Two of these parts squeeze the upper yoke of a three-phase reactor, one at the front and one at the rear. The finished unit, 25 kg, is also lifted by them.

1. The yoke's face is 210 mm wide and 40 mm high. Take its top edge and its middle as datum.
2. M8 bolts in 10 mm insulating sleeves cross it at 0 and ±85 mm, 20 mm below the top edge.
3. A lug 24 mm wide lies on the clamp's outer face at each bolt, from 9.5 mm below the top edge downward.
4. Two hooks lift the unit at diagonally opposite corners, with 125 N straight up on each. They take shackles or M8 eye bolts, which need free space above and below.
5. The same part must serve front and rear.
6. Width available: 280 mm. Make 4,000 a year.

One angle does both jobs: its web presses on the yoke and its flange takes the hooks. It is cut by laser from 2.5 mm galvanised steel and bent once. It is symmetrical about its middle, so the rear one is the front one turned round.

The web is 42 mm high. With the flange's underside level with the yoke's top, the web ends 0.5 mm short of the yoke's lower edge. Three 11 mm holes clear the sleeves.

The flange is 22 mm deep, with a 9 mm hole near each end for a shackle or an M8 eye bolt. The holes sit at ±112 mm, past the yoke's end and 15 mm from the outer lug's edge, so a nut fits below. They start 5 mm from the end of the bend, two thicknesses.

At 125 N on a 13.25 mm lever, a 21 mm width of flange sees 125 x 13.25 / (21 x 2.5²/6) = 76 MPa. The steel's tensile strength is at least 270 MPa.

The model, in CadQuery:

```python
"""Top clamp, drawn upside down: z = 0 is the flange's upper face, 2.5 mm above the yoke's top edge, and z runs down the yoke."""

import cadquery as cq

PITCH = 85
YOKE_H = 40
YOKE_Z = 2.5
LIMBS = (-PITCH, 0, PITCH)
SHEET, SHEET_R, CORNER_R = 2.5, 2.5, 2
TOP_L, TOP_WEB, TOP_FLANGE = 245, 42, 22
LIFT_D, LIFT_X, LIFT_Y = 9, 112, 14.5  # two holes for shackles or M8 eye bolts
BOLT_Z = YOKE_Z + YOKE_H / 2
BOLT_HOLE = 11


def bent_angle(length, leg, flange, thickness, radius):
    """An L with its heel on the x axis: the leg rises along z, the flange runs toward -y."""
    return (
        cq.Workplane("YZ")
        .polyline([(0, 0), (0, leg), (-thickness, leg), (-thickness, thickness), (-flange, thickness), (-flange, 0)])
        .close()
        .extrude(length / 2, both=True)
        .edges(cq.selectors.NearestToPointSelector((0, -thickness, thickness)))
        .fillet(radius)
        .edges(cq.selectors.NearestToPointSelector((0, 0, 0)))
        .fillet(radius + thickness)
    )


def clamp(length, web, flange):
    bolt_holes = (
        cq.Workplane("XZ")
        .pushPoints([(x, BOLT_Z) for x in LIMBS])
        .circle(BOLT_HOLE / 2)
        .extrude(SHEET)
    )
    return (
        bent_angle(length, web, flange, SHEET, SHEET_R)
        .edges("(|Z and <Y) or (|Y and >Z)")
        .fillet(CORNER_R)
        .cut(bolt_holes)
    )


lift_holes = (
    cq.Workplane("XY")
    .pushPoints([(-LIFT_X, -LIFT_Y), (LIFT_X, -LIFT_Y)])
    .circle(LIFT_D / 2)
    .extrude(SHEET)
)

result = clamp(TOP_L, TOP_WEB, TOP_FLANGE).cut(lift_holes)
```
